The lower half of a toy aircraft's clip-on battery holds a pouch cell and a charging board, and is closed for good by an ABS lid. From the cell's centre at the rim (x left, y aft, z up, mm), the lid's half width is 7.4 at y −22.4, 11.6 from −12.6 to 13 and 9.2 at y 28; the cell is 20 x 25 x 8 on 0.3 tape; the 0.8 board lies flush with the rim from y 13.5 to 26.7, with 1.7 holes at (−5.7, 23.8) and (5.7, 23) and a socket below it, 7.5 wide and 2.45 high, that takes a 35 N push from aft. A release tab on the lid, 7 wide and 1 thick, hangs with its front face at y −23.2 down to z −4.7 and needs 1.1 of travel aft and 1.2 down; the ground is at z −10.8, and 100,000 are made yearly.

ABS welds well to the ABS lid, so the shell is moulded in it with 1.1 mm walls, and a ridge 0.3 mm high on the rim melts into the lid under ultrasound.

Two ribs, 3 mm high, leave 0.4 mm at each end of the cell. The board rests on two ledges and two posts with 1.5 mm pins. The plug's push gives 35 / (2 × 1.77) = 10 MPa of shear in the pins, and webs tie the posts to the tail wall so that they don't bend.

In the nose, a niche open below gives the release tab 1.7 mm of travel; its back then stops the tab before the tongue is overbent. The rim is notched 1.9 mm deep there, and deeper at the tail for the socket. Slanted grooves 1.1 mm wide mark the floor, and a ribbed thumb grip stands 0.3 mm proud of it, still 0.5 mm off the ground. The grooves are blind, 0.4 mm deep, and leave 0.7 mm of floor: the bare pouch lies only 0.3 mm above it, so through open vents a child's pin or paper clip could pierce the cell and set it alight. The notch in the nose lets gas out.

The model, in CadQuery:

```python
"""Battery shell. x and y are the brief's; z is 0 on the ground, 10.85 below the rim."""

import math
import cadquery as cq

DRAFT = 1
SHUT_OFF = 3  # the lean of faces on which the mould's halves meet: the rim's notches
FLOOR_Z = 12
TUB_X = 13
PIN_POST_D = 2
PACK_Z = 0.8
SHELL_WALL = 1.1
PACK_WALL = 1.0
PACK_PLAY = 0.15
LID_TOP = FLOOR_Z - PACK_PLAY
LID_Z = LID_TOP - PACK_WALL
PACK_NOSE, PACK_TAIL = -22.4, 28
PACK = [(7.4, PACK_NOSE), (11.6, -12.6), (11.6, 13), (9.2, PACK_TAIL)]
PACK_EDGE_R = 2.7
PACK_CHIN, PACK_HEEL = ((-13.6, PACK_Z), (PACK_NOSE, 4.6)), ((15.5, PACK_Z), (PACK_TAIL, 5.4))  # the sloping ends: y, z
DIRECTOR_W, DIRECTOR_H = 0.5, 0.3  # the energy director on the shell's rim, which melts into the lid
CELL_SIZE = (20, 25, 8)
CELL_Y = 0
LATCH_W = 7
LATCH_SLOT = 1
LATCH_TAB_Y = -23.2
LATCH_TAB_TRAVEL, LATCH_DROP = 1.7, 1.9  # the room behind the tab and under the tongue; a pinch of 3.5 N takes 1.1 and 1.2 of it to free the barb
PACK_BOARD_T = 0.8
PACK_PINS, PACK_PIN_D, PACK_LEDGE = [(-5.7, 23.8), (5.7, 23)], 1.5, (7.9, 17)
USB_SIZE = (7.5, 5, 2.45)
PACK_GROOVE_X, PACK_GROOVE_Y, PACK_GROOVE_PITCH, PACK_GROOVES, GRIP_Y, GRIP_D = 5, -3, 3.2, 4, 10, 6
PACK_GROOVE_DEPTH = 0.4  # blind, so that no pin reaches the cell through the floor


def both_sides(half):
    """A symmetric outline from its +x half."""
    return half + [(-x, y) for x, y in reversed(half)]


def prism(half, at, lean, z0, z1, inset=0, corner=1.0):
    """A symmetric outline with round corners, true at height at; a positive lean widens it upward."""
    wide, narrow = (z1, z0) if lean > 0 else (z0, z1)
    grow = (wide - at) * math.tan(math.radians(lean)) - inset
    outline = cq.Workplane("XY").workplane(offset=wide).polyline(both_sides(half)).close()
    if grow:
        outline = outline.offset2D(grow, "intersection")
    body = outline.extrude(narrow - wide, taper=abs(lean))
    return body.edges().filter(lambda edge: abs(edge.tangentAt(0.5).z) > 0.5).fillet(corner)


def flared_blocks(points, width, length, z0, z1, lean):
    """Blocks centred on the points, width by length at z0, which widen towards z1."""
    grow = 2 * abs(z1 - z0) * math.tan(math.radians(lean))
    return (
        cq.Workplane("XY")
        .workplane(offset=z1)
        .pushPoints(points)
        .rect(width + grow, length + grow)
        .extrude(z0 - z1, taper=lean)
    )


def pack_body(wall=0.0, top=LID_Z):
    """The boat-shaped outside of the pack; with a wall, the room inside it."""
    (y0, z0), (y1, z1) = PACK_CHIN
    (y2, z2), (y3, z3) = PACK_HEEL
    side = (
        cq.Workplane("YZ")
        .polyline([
            (2 * y1 - y0, 2 * z1 - z0),
            (y0, z0),
            (y2, z2),
            (2 * y3 - y2, 2 * z3 - z2),
            (2 * y3 - y2, 2 * FLOOR_Z),
            (2 * y1 - y0, 2 * FLOOR_Z),
        ])
        .close()
    )
    if wall:
        side = side.offset2D(-wall, "intersection")
    keel = side.extrude(TUB_X, both=True).faces("<Z").edges("|X").fillet(6 - wall)

    body = prism(PACK, LID_Z, DRAFT, 0, top, wall, 3 - wall).intersect(keel)
    under = body.faces().filter(lambda f: f.normalAt().z < -0.5)
    sides = body.faces().filter(lambda f: abs(f.normalAt().z) < 0.1).edges().vals()
    return under.edges().filter(lambda e: any(e.isSame(s) for s in sides)).fillet(PACK_EDGE_R - wall)


def pack_ports():
    """The notches in the shell's rim: the catch's tongue passes the front one, the charging socket stands in the rear one."""
    ports = cq.Workplane("XY")
    for y, width, depth in (
        (PACK_NOSE, LATCH_W + LATCH_SLOT, LATCH_DROP),
        (PACK_TAIL, USB_SIZE[0] + 0.4, PACK_BOARD_T + USB_SIZE[2] + 0.2),
    ):
        ports = ports.add(flared_blocks([(0, y)], width, 3, LID_Z - depth, LID_Z + PACK_WALL, SHUT_OFF))
    return ports.combine()


def tab_niche(wall=0.0):
    """The recess in the pack's nose, open below, into which the release tab swings and whose back stops it; with a wall, the shell round it."""
    back = LATCH_TAB_Y + PACK_WALL + LATCH_TAB_TRAVEL + wall
    return flared_blocks([(0, back - 5 / 2)], LATCH_W + LATCH_SLOT + 2 * wall, 5, LID_Z - LATCH_DROP, 0, DRAFT)


def energy_director():
    """A ridge of 70 degrees along the middle of the shell's rim."""
    outer = prism(PACK, LID_Z, -35, LID_Z, LID_Z + DIRECTOR_H, (SHELL_WALL - DIRECTOR_W) / 2, 2.7)
    inner = prism(PACK, LID_Z, 35, LID_Z, LID_Z + DIRECTOR_H, (SHELL_WALL + DIRECTOR_W) / 2, 2.2)
    return outer.cut(inner)


def make_pack_shell():
    floor, board_z = PACK_Z + SHELL_WALL, LID_Z - PACK_BOARD_T

    # Two ribs keep the cell in place
    rib_y = (CELL_SIZE[1] + SHELL_WALL + 0.8) / 2
    ribs = [(0, CELL_Y - rib_y), (0, CELL_Y + rib_y)]
    inside = tab_niche(SHELL_WALL).union(
        flared_blocks(ribs, 0.4 * CELL_SIZE[0], SHELL_WALL, floor + 3, floor - 1, DRAFT / 2)
    )

    # Two ledges and two posts with pins carry the board; webs to the tail wall take the push of the charging plug
    post_h = board_z - PACK_Z
    foot_r = PIN_POST_D / 2 + post_h * math.tan(math.radians(DRAFT))
    for x, y in PACK_PINS:
        post = cq.Solid.makeCone(foot_r, PIN_POST_D / 2, post_h, cq.Vector(x, y, PACK_Z))
        pin = cq.Solid.makeCone(PACK_PIN_D / 2, PACK_PIN_D / 2 - 0.1, PACK_BOARD_T - 0.1, cq.Vector(x, y, board_z))
        web = flared_blocks([(x, (y + PACK_TAIL) / 2)], SHELL_WALL, PACK_TAIL - y, board_z, PACK_Z, DRAFT)
        inside = inside.union(web).union(cq.Workplane(obj=post)).union(cq.Workplane(obj=pin))
    ledges = [(side * (PACK_LEDGE[0] + 2), PACK_LEDGE[1]) for side in (-1, 1)]
    inside = inside.union(flared_blocks(ledges, 4, SHELL_WALL, board_z, PACK_Z, DRAFT))
    inside = inside.intersect(pack_body(SHELL_WALL / 2, LID_TOP))

    shell = (
        pack_body()
        .cut(pack_body(SHELL_WALL, LID_TOP))
        .union(energy_director())
        .union(inside)
        .cut(tab_niche())
        .cut(pack_ports())
    )

    for side in (-1, 1):
        shell = shell.cut(
            cq.Workplane("XY", origin=(side * PACK_GROOVE_X, PACK_GROOVE_Y, PACK_Z))
            .rarray(1, PACK_GROOVE_PITCH, 1, PACK_GROOVES)
            .slot2D(5, 1.1, side * 25)
            .extrude(PACK_GROOVE_DEPTH)
        )

    grip = cq.Workplane("XY", origin=(0, GRIP_Y, PACK_Z))
    disc = cq.Workplane("XY", origin=(0, GRIP_Y, PACK_Z)).circle(GRIP_D / 2 + 0.1).extrude(-0.3)
    bars = grip.rarray(1, GRIP_D / 4, 1, 4).rect(GRIP_D, 0.9).extrude(-0.3).intersect(disc)
    return shell.union(bars)


result = make_pack_shell()
```
